- Three of these, side by side, form the roof of one swinging shell on an outdoor drone station: 30 a year.
- They fill 2,628 mm between two gables.
- Outer face, (inward, up) in mm from the shell's pivot: (730, 1067), (585.5, 1075), (−207, 802), then straight down to 180 up.
- Each side meets a gable or the next bay on a flat upright face, above 420 up only. Below that, each gable has an 8 mm plate on its inner face, which starts 5 mm behind the roof's outer face; the bay must clear it.
- Along the ridge, a 2 mm angle is riveted on: one leg covers the outer face for 45 mm, the other is folded down in front of the sheet's edge.
- Flat linings, 1 mm thick, close it from inside.
- Wind: about 100 Pa, inward or outward. The shell is motor driven, so weight counts.

A roof made facet by facet would have a seam at every crease. I fold all three facets from one sheet of 2 mm 5052, with creases of 22° and 71°, so only the joints between bays need covering. The flat is about 1.6 m long. It is laser cut, folded and powder coated.

Each bay is a third of the length, 876 mm. Flanges 33 mm deep are folded in along both sides for riveting to the next bay or gable. They are separate tabs, one for each of the upper three lining fields, because a continuous flange could not follow the creases. They stop where the gable contact stops. A 20 mm lip stiffens the free lower edge.

The linings keep the weather out, so the sheet is cut to a truss: borders 38 to 42 mm wide, with crossed 30 mm ribs in the two tall fields and a single bar in the two short ones.

The model, in CadQuery:

```python
"""Far roof bay, built upside down.

The origin is at the middle of the bay's length, on the outer face's ridge corner (730 inward, 1067 up from the pivot).
x runs along the shell, y across the ridge facet toward the first crease, z into the shell.
"""

import math
import cadquery as cq

RIVET_HOLE = 4.9
PIVOT_Y = 735
SHELL_X = 1320  # outer face of the ends
TRUSS_T = 3
SKIN_T = 1
INNER_T = 2
BAY_T = 2
MEET = PIVOT_Y - 2
APEX, KNEE = (MEET, 400), (-210, 420)
FAR = [(MEET, 1070), (585, 1078), (-210, 804)]  # ridge, crown, eave
FAR_RIVETS = (3, 1, 3, 2, 3)
TRUSS_RIB = 30
BORDER = 42
RIVET_INSET = 22
INSIDE_X = SHELL_X - TRUSS_T - SKIN_T - INNER_T
BAY_L, BAY_INSET, BAY_FLANGE, BAY_BORDER = 2 * INSIDE_X / 3, TRUSS_T + 0.3, 33, 35
SKIRT_END, SKIRT_LIP = 180, 20  # lower edge of the roof sheet, clear of the body's corner
SKIN_COLUMNS, SKIN_SIDE, SKIN_ROW, SEAM = (-390, -130, 130, 390), 407, 20, 6
BEND_R = 2 * BAY_T  # outside of the bends
Z = cq.Vector(0, 0, 1)
BOTH = (-1, 1)


def inset(corners, by):
    """A counter-clockwise outline with each edge moved inward."""
    edges = []
    for a, b in zip(corners, corners[1:] + corners[:1]):
        way = (cq.Vector(b) - cq.Vector(a)).normalized()
        edges.append((cq.Vector(a) + Z.cross(way) * by, way))
    met = [p + u * ((q - p).cross(v).z / u.cross(v).z) for (p, u), (q, v) in zip(edges[-1:] + edges[:-1], edges)]
    return [(p.x, p.y) for p in met]


def between(a, b, count):
    return [(a[0] + (b[0] - a[0]) * k / (count + 1), a[1] + (b[1] - a[1]) * k / (count + 1)) for k in range(1, count + 1)]


def windows(length, width):
    """What a field leaves open between its border and its ribs, with round corners."""
    opening = cq.Workplane("XY").box(length, width, 4 * BAY_T)
    if width > 200:
        rib = cq.Workplane("XY").box(length + width, TRUSS_RIB, 6 * BAY_T)
        slope = math.degrees(math.atan2(width, length))
        for s in BOTH:
            opening = opening.cut(rib.rotate((0, 0, 0), (0, 0, 1), s * slope))
    else:
        opening = opening.cut(cq.Workplane("XY").box(TRUSS_RIB, 2 * width, 6 * BAY_T))
    return opening.edges("|Z").fillet(10)


def flange(width, reach):
    """A square bend toward +x and up, with its flange; `reach` is measured from the sheet's outer face."""
    c = math.sqrt(0.5)
    return (
        cq.Workplane("XZ")
        .moveTo(0, 0)
        .threePointArc((BEND_R * c, BEND_R * (1 - c)), (BEND_R, BEND_R))
        .lineTo(BEND_R, reach)
        .lineTo(BEND_R - BAY_T, reach)
        .lineTo(BEND_R - BAY_T, BEND_R)
        .threePointArc(((BEND_R - BAY_T) * c, BEND_R - (BEND_R - BAY_T) * c), (0, BAY_T))
        .close()
        .extrude(width / 2, both=True)
    )


# The shell's section, and the bay's outer and inner faces in it
outline = [APEX, *FAR, KNEE]
ridge_at, crown_at, eave_at = inset(outline, BAY_INSET)[1:4]
crown_in, eave_in = inset(outline, BAY_INSET + BAY_T)[2:4]
across = (cq.Vector(crown_at) - cq.Vector(ridge_at)).normalized()


def to_bay(point):
    """A point of the shell's section as the bay's y and z."""
    p = cq.Vector(point) - cq.Vector(ridge_at)
    return p.dot(across), p.dot(Z.cross(across))


def facet(a, b):
    """The plane of an outer facet (x along the shell, y down the facet, z into the shell) and its length."""
    (y0, z0), (y1, z1) = to_bay(a), to_bay(b)
    plane = cq.Plane(origin=(0, y0, z0), xDir=(1, 0, 0), normal=(0, z0 - z1, y1 - y0))
    return plane, math.hypot(y1 - y0, z1 - z0)


ridge, ridge_length = facet(ridge_at, crown_at)
crown, crown_length = facet(crown_at, eave_at)
eave, eave_length = facet(eave_at, (eave_at[0], SKIRT_END))

# The lined fields from the ridge down, each with its facet, start and end; the last is the skirt.
knee = eave_at[1] - KNEE[1]
fields = [
    (ridge, 5, ridge_length - 3),
    (crown, 3, crown_length - 3),
    (eave, 3, knee - SEAM),
    (eave, knee + SEAM, eave_length - 5),
]

# Folded sheet
half, reach = BAY_L / 2 - BEND_R, BAY_L / 2 - BORDER
bottom = SKIRT_END + BEND_R
section = [crown_at, eave_at, (eave_at[0], bottom), (eave_in[0], bottom), eave_in, crown_in]
sheet = (
    cq.Workplane("YZ")
    .polyline([(4, 0), *[to_bay(p) for p in section], (4, BAY_T)])
    .close()
    .extrude(half, both=True)
)
for corner, radius in ((crown_at, BEND_R), (eave_at, BEND_R), (crown_in, BEND_R - BAY_T), (eave_in, BEND_R - BAY_T)):
    sheet = sheet.edges(cq.selectors.NearestToPointSelector((0, *to_bay(corner)))).fillet(radius)

# Side flanges
for plane, start, end in fields[:3]:
    y0, y1 = start + 40, end - 40
    side = flange(y1 - y0, BAY_FLANGE).translate((half, (y0 + y1) / 2, 0))
    for tab in (side, side.mirror("YZ")):
        sheet = sheet.union(cq.Workplane(obj=tab.val().moved(cq.Location(plane))))

# Skirt lip
lip = (
    flange(2 * (half - 14), SKIRT_LIP)
    .rotate((0, 0, 0), (0, 0, 1), 90)
    .translate((0, eave_length - BEND_R, 0))
)
sheet = sheet.union(cq.Workplane(obj=lip.val().moved(cq.Location(eave))))

# Windows and skin rivets
for plane, start, end in fields:
    y0, y1 = start + BAY_BORDER + 6 * (plane is ridge), end - BAY_BORDER
    opening = windows(2 * reach, y1 - y0).translate((0, (y0 + y1) / 2, 0))
    sheet = sheet.cut(cq.Workplane(obj=opening.val().moved(cq.Location(plane))))

    points = [(x, t) for t in (start + SKIN_ROW, end - SKIN_ROW) for x in SKIN_COLUMNS]
    if end - start > 400:
        points += [(s * SKIN_SIDE, (start + end) / 2 + 30) for s in BOTH]
    sheet = sheet.cut(
        cq.Workplane(plane).pushPoints(points).circle(RIVET_HOLE / 2).extrude(2 * BAY_T, both=True)
    )

# The rivets that join a side flange to a shell end or to the next bay
rivet_corners = inset(outline, RIVET_INSET)
flange_rivets = [
    to_bay(p)
    for a, b, count in zip(rivet_corners[1:4], rivet_corners[2:5], FAR_RIVETS[1:4])
    for p in between(a, b, count)
]
sheet = sheet.cut(
    cq.Workplane("YZ").pushPoints(flange_rivets).circle(RIVET_HOLE / 2).extrude(BAY_L / 2 + 1, both=True)
)

result = sheet
```
